On each rotor of a spraying drone, this piece joins two folding blades to the motor's bell, and 1,200 are needed a year. The bell offers a 14 mm spigot, 3 mm high, and M3 threads at (±8, ±16) from the shaft's axis; each blade pivots 30 mm out on a shoulder bolt, 8 x 16 mm with an M6 thread 11 mm long, has a root of 15 mm radius, and makes a stack 10.7 mm high with its washers. A 3 mm plate above, bored 8 mm for the same bolts and drilled for M3 screws 11 mm each side of the axis, steadies their upper ends, and at full throttle every blade pulls outward with 2.2 kN while the rotor lifts 135 N; the blades must stop a little past square to their flying position.

Two bolts must pass through both this piece and the plate, so the bores decide the process: milled from above in one set-up, H7 and within 0.02 mm of place.

The body is a rounded bar, 82 x 24 x 14.5 mm. Each bolt's shoulder is tightened on the floor of a seat 2.3 mm deep, which leaves the 10.7 mm stack free to turn. With the plate sharing the pull, the seat takes about 1.2 kN on 8 × 2.3 mm, or 65 MPa. That suits 7075-T6 and leaves room for wear and shocks.

A post 29 mm long rises between the blades to carry the plate. It ends 0.5 mm short of their round roots, so the flat shoulders of the blades meet it at about 92° and stop there.

The bar is too narrow for the bell's screws, so a 44 mm flange, 3 mm thick, takes them with their heads beside the bar. A 14 mm bore runs right through and centres on the spigot.

The model, in FreeCAD:

```python
"""Hub. Sits on the bell's spigot. Each blade bolt's shoulder is tightened on the floor of a bored seat; the post in the middle carries the plate and stops the blades."""

import math
import FreeCAD as App
import Part
from FreeCAD import Vector

BOTH = (-1, 1)
UP = Vector(0, 0, 1)
DOWN = Vector(0, 0, -1)
PITCH = {3: 0.5, 4: 0.7, 5: 0.8, 6: 1.0}  # ISO metric coarse
CLEAR = {3: 3.4, 4: 4.5}
SPIGOT_D = 14
HUB_L, HUB_W, HUB_H, HUB_FLANGE, HUB_FLANGE_T = 82, 24, 14.5, 44, 3
HUB_SCREWS = [(sx * 8, sy * 16) for sx in BOTH for sy in BOTH]
PIVOT_R = 30
ROOT_R = 15
ROOT_GAP = 0.5
HUB_PLATE_T = 3
PLATE_SCREW_X = 11
PIVOT_D = 8
SHOULDER_L = 16
PIVOT_THREAD = 6
WASHER_T = 1
WAVE_GAP = 0.7
EYE_H = 8
POST_H = EYE_H + 2 * WASHER_T + WAVE_GAP
PIVOT_SEAT = SHOULDER_L - HUB_PLATE_T - POST_H  # how deep the bolt's shoulder stands in the hub


def rod(at, along, d, length):
    return Part.makeCylinder(d / 2, length, at, along)


def slot(length, width, height):
    x, r = (length - width) / 2, width / 2
    wire = Part.Wire([
        Part.LineSegment(Vector(-x, -r, 0), Vector(x, -r, 0)).toShape(),
        Part.Arc(Vector(x, -r, 0), Vector(x + r, 0, 0), Vector(x, r, 0)).toShape(),
        Part.LineSegment(Vector(x, r, 0), Vector(-x, r, 0)).toShape(),
        Part.Arc(Vector(-x, r, 0), Vector(-x - r, 0, 0), Vector(-x, -r, 0)).toShape(),
    ])
    return Part.Face(wire).extrude(Vector(0, 0, height))


def cut_holes(part, holes):
    """Cuts these holes in the part. A blind thread's core hole runs three pitches further."""
    tools = []
    for at, along, d, depth, kind in holes:
        outside = at - along * 0.5
        tools.append(rod(outside, along, d, depth + 0.5))
        if kind == "tap":
            tools.append(rod(at, along, d - PITCH[d], depth + 3 * PITCH[d]))
    for tool in tools:
        part = part.cut(tool)
    return part


LEAD_IN = 0.4


def socket(part, at, along, d, depth):
    """A bore with a lead-in, in the part."""
    part = part.cut(rod(at, along, d, depth))
    return part.cut(Part.makeCone(d / 2 + LEAD_IN, d / 2, LEAD_IN, at, along))


# Each hole: at, along, d, depth, kind
HUB_HOLES = ([(Vector(x, y, HUB_FLANGE_T), DOWN, CLEAR[3], HUB_FLANGE_T + 0.5, "drill") for x, y in HUB_SCREWS]
             + [(Vector(s * PIVOT_R, 0, HUB_H), DOWN, PIVOT_THREAD, HUB_H + 0.5, "tap through") for s in BOTH]
             + [(Vector(s * PLATE_SCREW_X, 0, HUB_H + POST_H), DOWN, 3, 8, "tap") for s in BOTH])
PIVOT_SEATS = [(Vector(s * PIVOT_R, 0, HUB_H), DOWN, PIVOT_D, PIVOT_SEAT, "drill") for s in BOTH]
HUB_POST = PIVOT_R - ROOT_R - ROOT_GAP

# Flange, rounded where the disc meets the slot's straight sides
flange = Part.makeCylinder(HUB_FLANGE / 2, HUB_FLANGE_T)
flange = flange.fuse(slot(HUB_L, HUB_W, HUB_FLANGE_T)).removeSplitter()
corner_x = math.sqrt(HUB_FLANGE**2 - HUB_W**2) / 2
corners = [e for e in flange.Edges
           if abs(abs(e.CenterOfMass.x) - corner_x) < 0.01
           and abs(abs(e.CenterOfMass.y) - HUB_W / 2) < 0.01]
flange = flange.makeFillet(5.5, corners)

body = slot(HUB_L, HUB_W, HUB_H)
post = Part.makeBox(2 * HUB_POST, HUB_W, HUB_H + POST_H, Vector(-HUB_POST, -HUB_W / 2, 0))
hub = flange.multiFuse([body, post]).removeSplitter()
hub = socket(hub, Vector(0, 0, 0), UP, SPIGOT_D, HUB_H + POST_H)
hub = cut_holes(hub, HUB_HOLES + PIVOT_SEATS)

result = hub.removeSplitter()
Part.show(result)
```
